Body of a bench rack in which fifty screw-cap vials are opened one-handed.

- Vials: round, 11.8 mm across at the foot, tapering 0.5° a side; 48.75 high capped, caps 13.5. Holes 12.7 to 13.8 clear.
- Vial's underside, from its standing face: hollow 10 across, 3.47 deep at radius 2.2, deeper outward. Six teeth at 60°, 18° wide, reach in to radius 3; tips 0.2 up, roofed at 35°.
- Hold 0.3 N m both ways, within 15° free turn; release upward under 1 N.
- 4 mm between caps; 30 mm of vial exposed.
- 10 N on any vial must not tip it.
- Two end handles: 20 N each, 16 mm finger room.
- Five push-in rubber feet: head 7.5 x 1; above it, stem 5.2, barb 5.8 from 1.3 to 2.5, tip 4.4 at 4.5.
- Within 235 x 115 mm, 130 g.
- -90 to 121 °C, bleach; self-draining.
- 20,000 a year, one tool.

Fifty wells within 130 g rule out a solid block, so thin cups hang from a 2 mm deck inside a skirt, all in one injection moulding. Polypropylene bears steam and bleach, though it is brittle when cold.

Five rows of ten at 19 mm leave 5.5 between caps. Wells are 15.5 deep, which leaves 33.25 of vial exposed, and each floor has a drain.

Six keys, 34° wide and 3 high, stand between the vial's teeth with about 4.5° free each way. At 0.3 N m, shared equally, each carries 13.5 N, about 15 MPa at its root. Their roofs turn a vial into place; their flanks are nearly upright, so it lifts straight out.

Webs 1.1 thick tie the cups to the skirt. Four foot sockets sit in the corners, outside all wells, so 10 N on a vial does not tip the rack; the middle one sits 0.3 higher. Slits let the sockets spring off their mould pins, and drain. The tabs are 2 thick and 18.5 above the bench, and the panels below them are drafted toward the rim, so no slides are needed there.

The part in build123d (millimetres):

```python
"""Rack."""

from math import radians, tan
from build123d import *

DRAFT, BOSS_DRAFT = 0.5, 1  # wells, keys and webs; cups and sockets
LENGTH, WIDTH, CORNER_R = 196, 102, 4.5  # at the skirt's rim
RIM_Z, DECK_Z, DECK_R, FLARE = 1, 24, 2.5, 3
WALL, INNER_FLARE, INNER_R = 2, 2, 0.8
PANEL_X, PANEL_W, PANEL_SLANT, PANEL_DRAFT = 97.5, 80, 7, 1  # the panel under each tab, and its width at the rim
TAB_X, TAB_W, TAB_Z, TAB_T = 105.5, 62, 18.5, 2
LOBES, SCALLOP, TAB_CORNER_R, TAB_EDGE_R, TAB_ROOT_R = 3, 1.8, 4, 0.8, 1.2
COLUMNS, ROWS, PITCH = 10, 5, 19
WELL_D, LEAD_IN = 13.1, 0.5  # cryovial hole: 12.7 to 13.8 clear, above the keys
WELL_DEPTH, WELL_R, FLOOR_T, DRAIN_D = 15.5, 0.4, 1.5, 2.5
CUP_WALL, CUP_EDGE_R, WEB_T, WEB_H = 1.2, 1.2, 1.1, 13
MARK_R, MARK_DEPTH, MARK_OFFSET = 1.5, 0.3, 7  # arrow beside well A1
FLOOR_Z = DECK_Z - WELL_DEPTH
CUP_Z = FLOOR_Z - FLOOR_T
CEILING_Z = DECK_Z - WALL
WELLS = [((c - (COLUMNS - 1) / 2) * PITCH, (r - (ROWS - 1) / 2) * PITCH) for r in range(ROWS) for c in range(COLUMNS)]
KEYS, KEY_ANGLE, KEY_RADII, KEY_H = 6, 34, (2.2, 4.4), 3  # 15 MPa over the root under 0.3 N m; no standard sets the pattern
ROOF_SLOPE = 35
FOOT_X = 92.5
FOOT_Y = 45.5
MIDDLE_LIFT = 0.3  # the middle foot only props a sagging deck, so that a bowed rack can't pivot on it
SOCKET_BORE, SOCKET_WALL, LEDGE, LEDGE_H = 5.5, 1.2, 0.25, 1.2
SLIT_W, SLIT_ANGLE = 2, 70  # two slits, one each side of the nearest cup, let the socket spring, rinse and drain
FEET = [((0, 0, MIDDLE_LIFT), 0), ((-FOOT_X, -FOOT_Y, 0), 45), ((FOOT_X, -FOOT_Y, 0), 135), ((FOOT_X, FOOT_Y, 0), 225), ((-FOOT_X, FOOT_Y, 0), 315)]  # sole, and the way to that cup


def slope(height, angle=DRAFT):
    return height * tan(radians(angle))


def make_wedge(radii, angle, height):
    """A key along +x: radial flanks, and a roof that turns the vial's tooth aside."""
    with BuildPart() as wedge:
        with BuildSketch():
            half = [(r, slope(r, angle / 2)) for r in radii]
            Polygon(*[(x, -y) for x, y in half], *half[::-1], align=None)
        extrude(amount=height, taper=DRAFT)
        with BuildSketch(Plane.YZ):
            eave = height / slope(1, ROOF_SLOPE)
            Polygon((-eave, 0), (eave, 0), (0, height), align=None)
        extrude(amount=radii[1], mode=Mode.INTERSECT)
    return wedge.part


def make_panel_prism(start):
    """The outline of an end panel, drawn out along +x from start."""
    with BuildPart() as prism:
        with BuildSketch(Plane.YZ.offset(start)):
            with Locations((0, RIM_Z)):
                Trapezoid(PANEL_W, TAB_Z - RIM_Z, 90 - PANEL_SLANT, align=(Align.CENTER, Align.MIN))
        extrude(amount=LENGTH / 2)
    return prism.part


def make_tab():
    root, notch, lobe = LENGTH / 2 - WALL, TAB_X - SCALLOP, TAB_W / LOBES
    with BuildPart() as tab:
        with BuildSketch(Plane.XY.offset(TAB_Z)) as plan:
            with BuildLine():
                for y in (-lobe, 0, lobe):
                    ThreePointArc((notch, y - lobe / 2), (TAB_X, y), (notch, y + lobe / 2))
                Polyline((notch, TAB_W / 2), (root, TAB_W / 2), (root, -TAB_W / 2), (notch, -TAB_W / 2))
            make_face()
            fillet(plan.vertices().group_by(Axis.X)[-1], TAB_CORNER_R)
        extrude(amount=TAB_T)
        fillet([e for e in tab.edges().group_by(Axis.Z)[-1] if e.center().X > root + WALL / 2], TAB_EDGE_R)
    return tab.part


def make_cup():
    """The outside of one well, blended into the underside of the deck."""
    top_r = WELL_D / 2 + CUP_WALL
    with BuildPart() as cup:
        with BuildSketch(Plane.XZ) as section:
            Polygon((0, CUP_Z), (top_r - slope(CEILING_Z - CUP_Z, BOSS_DRAFT), CUP_Z), (top_r, CEILING_Z), (top_r + CUP_WALL, CEILING_Z), (0, DECK_Z), align=None)
            fillet(section.vertices().sort_by_distance((top_r, CUP_Z))[0], CUP_EDGE_R)
            fillet(section.vertices().sort_by_distance((top_r, CEILING_Z))[0], WELL_R)
        revolve(axis=Axis.Z)
    return cup.part


def make_well():
    """The room in one well: bore, rounded mouth and drain, less the keys."""
    key = make_wedge(KEY_RADII, KEY_ANGLE, KEY_H)
    with BuildPart() as well:
        with BuildSketch(Plane.XZ) as section:
            Polygon((0, FLOOR_Z), (WELL_D / 2 - slope(WELL_DEPTH), FLOOR_Z), (WELL_D / 2, DECK_Z), (WELL_D / 2 + CUP_WALL, DECK_Z), (0, DECK_Z + WALL), align=None)
            fillet(section.vertices().sort_by_distance((WELL_D / 2, FLOOR_Z))[0], WELL_R)
            fillet(section.vertices().sort_by_distance((WELL_D / 2, DECK_Z))[0], LEAD_IN)
        revolve(axis=Axis.Z)
        with BuildSketch(Plane.XY.offset(CUP_Z)):
            Circle(DRAIN_D / 2)
        extrude(amount=FLOOR_T, taper=DRAFT)
        with Locations((0, 0, FLOOR_Z)), PolarLocations(0, KEYS):
            add(key, mode=Mode.SUBTRACT)
    return well.part


def make_socket():
    """A slit tube that hangs from the deck; the ledge in its mouth has a sloped back, to strip from the mould."""
    bore_r, ledge_z, taper = SOCKET_BORE / 2, RIM_Z + LEDGE_H, slope(DECK_Z - RIM_Z, BOSS_DRAFT)
    with BuildPart() as socket:
        with BuildSketch(Plane.XZ):
            Polygon((bore_r - LEDGE, RIM_Z), (bore_r + SOCKET_WALL, RIM_Z), (bore_r + SOCKET_WALL + taper, DECK_Z),
                    (bore_r - taper, DECK_Z), (bore_r, ledge_z + LEDGE), (bore_r - LEDGE, ledge_z), align=None)
        revolve(axis=Axis.Z)
        with BuildSketch(Plane.XY.offset(RIM_Z)):
            with PolarLocations(SOCKET_BORE * 0.75, 2, -SLIT_ANGLE, 2 * SLIT_ANGLE, endpoint=True):
                Rectangle(SOCKET_BORE, SLIT_W)
        extrude(amount=DECK_Z, taper=DRAFT, mode=Mode.SUBTRACT)
    return socket.part


def make_underside():
    """The open room under the deck, between webs, sockets and cups."""
    cup, socket = make_cup(), make_socket()
    inset = WALL + slope(CEILING_Z - RIM_Z, FLARE) - slope(CEILING_Z - RIM_Z, INNER_FLARE)
    with BuildPart() as room:
        with BuildSketch(Plane.XY.offset(RIM_Z)):
            RectangleRounded(LENGTH - 2 * inset, WIDTH - 2 * inset, CORNER_R - inset)
        extrude(amount=CEILING_Z - RIM_Z, taper=INNER_FLARE)
        fillet(room.edges().group_by(Axis.Z)[-1], INNER_R)
        # Webs from cup to cup and on to the skirt
        ceiling = Plane.XY.offset(CEILING_Z)
        for size, grid in (((LENGTH, WEB_T), (0, PITCH, 1, ROWS)), ((WEB_T, WIDTH), (PITCH, 0, COLUMNS, 1))):
            with BuildSketch(ceiling):
                with GridLocations(*grid):
                    Rectangle(*size)
            extrude(amount=-WEB_H, taper=DRAFT, mode=Mode.SUBTRACT)
        # Sockets for the feet; the middle one takes the place of a web
        with BuildSketch(ceiling):
            Circle(SOCKET_BORE / 2)
        extrude(amount=-WEB_H)
        with Locations(*[Location(at, turn) for at, turn in FEET]):
            add(socket, mode=Mode.SUBTRACT)
        # Cups
        with Locations(*WELLS):
            add(cup, mode=Mode.SUBTRACT)
    return room.part


tab, prism, underside, well = make_tab(), make_panel_prism(LENGTH / 2 - WALL), make_underside(), make_well()
with BuildPart() as rack:
    # Deck and flared skirt
    with BuildSketch(Plane.XY.offset(RIM_Z)):
        RectangleRounded(LENGTH, WIDTH, CORNER_R)
    extrude(amount=DECK_Z - RIM_Z, taper=FLARE)
    fillet(rack.edges().group_by(Axis.Z)[-1], DECK_R)
    # Tabs, blended into the end walls
    with PolarLocations(0, 2):
        add(tab)
    fillet([e for e in rack.edges(Select.NEW) if e.bounding_box().max.Z > TAB_Z + TAB_T / 2], TAB_ROOT_R)
    # End panels, drafted toward the rim so that the tabs need no slides
    with PolarLocations(0, 2):
        add(prism, mode=Mode.SUBTRACT)
    with BuildSketch(Plane.XZ):
        with Locations((0, TAB_Z)):
            Trapezoid(2 * PANEL_X, TAB_Z - RIM_Z, 90 - PANEL_DRAFT, rotation=180, align=(Align.CENTER, Align.MIN))
    panels = extrude(amount=WIDTH / 2, both=True, mode=Mode.PRIVATE) & prism
    with PolarLocations(0, 2):
        add(panels)
    # Arrow at well A1
    x, y = WELLS[-COLUMNS]
    with BuildSketch(Plane.XY.offset(DECK_Z)):
        with Locations((x - MARK_OFFSET, y + MARK_OFFSET)):
            RegularPolygon(MARK_R, 3, rotation=-45)
    extrude(amount=-MARK_DEPTH, mode=Mode.SUBTRACT)
    # Open underside, then the wells
    add(underside, mode=Mode.SUBTRACT)
    with Locations(*WELLS):
        add(well, mode=Mode.SUBTRACT)

result = rack.part
```
